Please design the link between two hinges in the crawler's cable tail. One lets the tail rise from level to 90°, the other lets it swing 50° each way.

Datum is the middle of the horizontal pin. This 12 mm pin is fixed in a lug 18 mm wide, with a 15 mm radius above and a flat heel 15 mm behind the pin below. The heel must stop the tail level. The pin ends 14 mm to the right and 15.5 mm to the left. The lug's base plate is 30 mm ahead.

The vertical 12 mm pin stands 41 mm behind and is fixed in your part. The cable housing's fork turns on it, 14.4 mm open, with a nose of 15.5 mm radius.

Stock polymer bushes are 12 x 14 x 6. Six loose 1 mm leads leave the horizontal pin at its right end and enter the vertical one at mid-height. Everything runs in sewage. The tether pulls with 3 kN. One per crawler, 100 a year.

Two crossed hinges suggest a fork in front and a tongue behind, milled on four sides from 6061-T6 and anodised.

The fork's slot is 18.4 mm wide, and its floor lies 15 mm behind the pin, where the heel strikes it. Reliefs of 3.2 mm radius in the slot's corners let the square heel seat. A floor at 15 mm all the way up would rub on the lug's 15 mm round through the whole rise, with no clearance. So it is cut 0.2 mm deeper from 5 mm below the pin's middle upwards, and only the heel touches what is left below. The bush bore enters from the right and stops 5.5 mm short of the left face, so pin and cores go in from one side and a single cap, let in 2 mm, closes it. The bushes lie 9.3 to 15.3 mm from the middle, so the pin, which ends 14 mm to the right, fills only 4.7 mm of the right one. That bush bears 1500 / (4.7 × 12) = 27 MPa.

The body ends 24.5 mm behind the pin, 1 mm clear of the housing's nose. The tongue is 14 mm thick and rounded to 13 mm. Even on the thinnest metal round its pin, 7 mm, it sees only 3000 / (2 × 7 × 14) = 15 MPa.

A 6.6 mm channel under the cap leads the cores back, and a 5.2 mm hole at 45° takes them to the middle of the vertical pin.

CAD program (build123d, mm):

```python
"""Tail knuckle."""

import math
from typing import NamedTuple
from build123d import *

ADD, CUT, KEEP = Mode.ADD, Mode.SUBTRACT, Mode.INTERSECT
X, Y, Z = Vector(1, 0, 0), Vector(0, 1, 0), Vector(0, 0, 1)
HERE = Location()
SIDES = (1, -1)


def polar(r, angle):
    return r * math.cos(math.radians(angle)), r * math.sin(math.radians(angle))


def spot(at, way, turn=0):
    """A place at a point, with its z axis along a main direction."""
    return Location(Plane(at, x_dir=Y if abs(way.X) > 0.5 else X, z_dir=way)) * Rot(0, 0, turn)


class Screws(NamedTuple):
    """A set of like screws. grip: from the head's seat to the mouth of the thread. sealed: with an O-ring under the head.
    All go in with medium thread locker."""

    kind: str
    d: float
    length: float
    grip: float
    seats: list
    sealed: bool = False

    def at(self, *places):
        return self._replace(seats=[place * seat for place in places for seat in self.seats])

    def seen_from(self, place):
        return self.at(place.inverse())


def screws(kind, d, length, grip, way, points, sealed=False):
    return Screws(kind, d, length, grip, [spot(p, way) for p in points], sealed)


FLAT = "Flat screw"
PITCH = {2: 0.4, 2.5: 0.45, 3: 0.5, 4: 0.7, 5: 0.8, 6: 1}
LEAD = 0.5  # lead-in of bores and shaft ends
TAIL_REACH = 41
LUG_R = 15
LUG_Y = 9
KNUCKLE_X, KNUCKLE_Y, KNUCKLE_Z, TONGUE_Z = (-24.5, 16), 22, 19, 7
CAP_T = 2
TAIL_PIN_D = 12
TAIL_BUSH_D = 14
TAIL_BORE_END = 16.5
TAIL_WAY = 5.2
TAIL_WAY_ANGLE = -45
CHANNEL = 7
SIDE_CAP_SCREWS = screws(FLAT, 2, 6, CAP_T, -Y, [(x, -KNUCKLE_Y, z) for x, z in (*(polar(11, a) for a in (0, 100, -100)), (-33.8, 2.5), (-33.8, -2.5))])


def outline(*corners):
    """A face through corners (x, y), or (x, y, radius) where one is rounded."""
    points, ends, edges = [Vector(*c[:2]) for c in corners], [], []
    for k, (corner, p) in enumerate(zip(corners, points)):
        a, b = (points[k - 1] - p).normalized(), (points[(k + 1) % len(points)] - p).normalized()
        r, half = corner[2] if len(corner) > 2 else 0, math.acos(max(-1, a.dot(b))) / 2
        ends.append((p + a * r / math.tan(half), p + b * r / math.tan(half)))
        if r:
            edges.append(Edge.make_three_point_arc(ends[-1][0], p + (a + b).normalized() * (r / math.sin(half) - r), ends[-1][1]))
    edges += [Edge.make_line(ends[k - 1][1], ends[k][0]) for k in range(len(ends)) if (ends[k - 1][1] - ends[k][0]).length > 1e-6]
    return facing_up(edges)


def facing_up(edges):
    face = Face(Wire.combine(edges)[0])
    return face if face.normal_at().Z > 0 else -face


def mirrored(*corners):
    """An outline that is symmetric about its x axis, from its upper half."""
    return outline(*corners, *[(c[0], -c[1], *c[2:]) for c in reversed(corners) if c[1]])


def rect(x0, x1, y0, y1, r=0):
    return outline((x0, y0, r), (x1, y0, r), (x1, y1, r), (x0, y1, r))


def disc(d, x=0, y=0):
    return Pos(x, y) * Face(Wire.make_circle(d / 2))


def band(*circles):
    """What a belt round circles (x, y, r) encloses; they are listed anticlockwise."""
    normals, edges = [], []
    for a, b in zip(circles, circles[1:] + circles[:1]):
        normals.append(math.degrees(math.atan2(b[1] - a[1], b[0] - a[0]) - math.acos((a[2] - b[2]) / math.dist(a[:2], b[:2]))))
    on = lambda c, angle: Vector(*c[:2]) + Vector(*polar(c[2], angle))
    for k, c in enumerate(circles):
        start, sweep = normals[k - 1], (normals[k] - normals[k - 1]) % 360
        edges += [Edge.make_three_point_arc(on(c, start), on(c, start + sweep / 2), on(c, start + sweep)), Edge.make_line(on(c, normals[k]), on(circles[(k + 1) % len(circles)], normals[k]))]
    return facing_up(edges)


def slot(x0, x1, width, y=0):
    return band((x0, y, width / 2), (x1, y, width / 2))


def lathe_section(profile):
    """A half section through (diameter, z), or (diameter, z, chamfer)."""
    points, corners = [Vector(p[0] / 2, p[1]) for p in profile], []
    for k, (step, p) in enumerate(zip(profile, points)):
        near = (points[k - 1], points[(k + 1) % len(points)])
        corners += [p + (q - p).normalized() * step[2] for q in near] if len(step) > 2 else [p]
    return Plane.XZ * outline(*[(c.X, c.Y) for c in corners])


def along_x(sketch, x0, x1, mode=ADD):
    extrude(Plane.YZ.offset(x0) * sketch, x1 - x0, dir=X, mode=mode)


def along_y(sketch, y0, y1, mode=ADD):
    extrude(Plane.XZ.offset(-y0) * sketch, y1 - y0, dir=Y, mode=mode)


def along_z(sketch, z0, z1, mode=ADD):
    extrude(Plane.XY.offset(z0) * sketch, z1 - z0, dir=Z, mode=mode)


def turned(*profile, at=(HERE,), mode=ADD):
    """A profile revolved about the z axis of each place."""
    shape = revolve(lathe_section(profile), Axis.Z, mode=Mode.PRIVATE)
    add([place * shape for place in at], mode=mode)


def bore(at, *steps, lead=LEAD):
    """A stepped hole into each place, along its -z: (diameter, depth) from the mouth on."""
    profile, top = [(0, 0), (steps[0][0] + 2 * lead, 0)], -lead
    for d, depth in steps:
        profile += [(d, top), (d, -depth)] if top else [(d, -depth)]
        top = -depth
    turned(*profile, (0, top), at=at, mode=CUT)


def hole(at, d, depth):
    bore(at, (d, depth), lead=0)


def tapped(set_, through=0, point=True):
    """Tapped holes for a set of screws: through so many millimetres, or blind with room for the tap."""
    d, pitch, mouth = set_.d, PITCH[set_.d], 0.3 - set_.grip
    end = -set_.grip - through if through else -set_.length - math.ceil(15 * pitch) / 10
    floor = end - math.ceil(15 * pitch + 0.5) / 10
    tail = [(0, end)] if through else [(d - pitch, end), (d - pitch, floor), (0, floor - 0.3 * (d - pitch) * point)]
    turned((0, mouth), (d, mouth), (d, end), *tail, at=set_.seats, mode=CUT)


def side_cap_outline(play=0):
    return mirrored((-36.7 - play, 5.2 + play, 2.2), (-15, 5.2 + play, 6), (-8, 11 + play), (0, 0)).fuse(disc(28 + 2 * play)).clean()


with BuildPart() as knuckle:
    along_y(mirrored((KNUCKLE_X[0], KNUCKLE_Z), (5, KNUCKLE_Z), (KNUCKLE_X[1], 9)), -KNUCKLE_Y, KNUCKLE_Y)
    along_x(mirrored((-KNUCKLE_Y, KNUCKLE_Z - 4), (4 - KNUCKLE_Y, KNUCKLE_Z), (KNUCKLE_Y - 4, KNUCKLE_Z), (KNUCKLE_Y, KNUCKLE_Z - 4)), *KNUCKLE_X, KEEP)
    along_z(mirrored((KNUCKLE_X[0], KNUCKLE_Y), (-37, KNUCKLE_Y), (-TAIL_REACH - 19, 0, 13)), -TONGUE_Z, TONGUE_Z)
    along_z(rect(-LUG_R, 30, -LUG_Y - 0.2, LUG_Y + 0.2), -KNUCKLE_Z, KNUCKLE_Z, CUT)
    along_z(rect(-LUG_R - 0.2, 0, -LUG_Y, LUG_Y), -5, KNUCKLE_Z, CUT)  # the lug's round runs clear; its heel strikes the floor below
    for side in SIDES:  # corner reliefs
        along_z(disc(6.4, 2 - LUG_R, side * (LUG_Y - 1.8)), -KNUCKLE_Z, KNUCKLE_Z, CUT)
    bore([spot((0, CAP_T - KNUCKLE_Y, 0), -Y)], (TAIL_BUSH_D - 0.02, KNUCKLE_Y - CAP_T + TAIL_BORE_END))
    bore([spot((-TAIL_REACH, 0, s * TONGUE_Z), s * Z) for s in SIDES], (TAIL_PIN_D - 0.03, TONGUE_Z))
    along_y(side_cap_outline(0.1), -KNUCKLE_Y, CAP_T - KNUCKLE_Y, CUT)
    along_y(slot(-23, -3, 6.6), -KNUCKLE_Y, CHANNEL - KNUCKLE_Y, CUT)  # wire way
    hole([Pos(-TAIL_REACH, 0, 0) * Rot(0, 0, TAIL_WAY_ANGLE) * spot((28, 0, 0), X)], TAIL_WAY, 28)
    tapped(SIDE_CAP_SCREWS)

result = knuckle.part
```
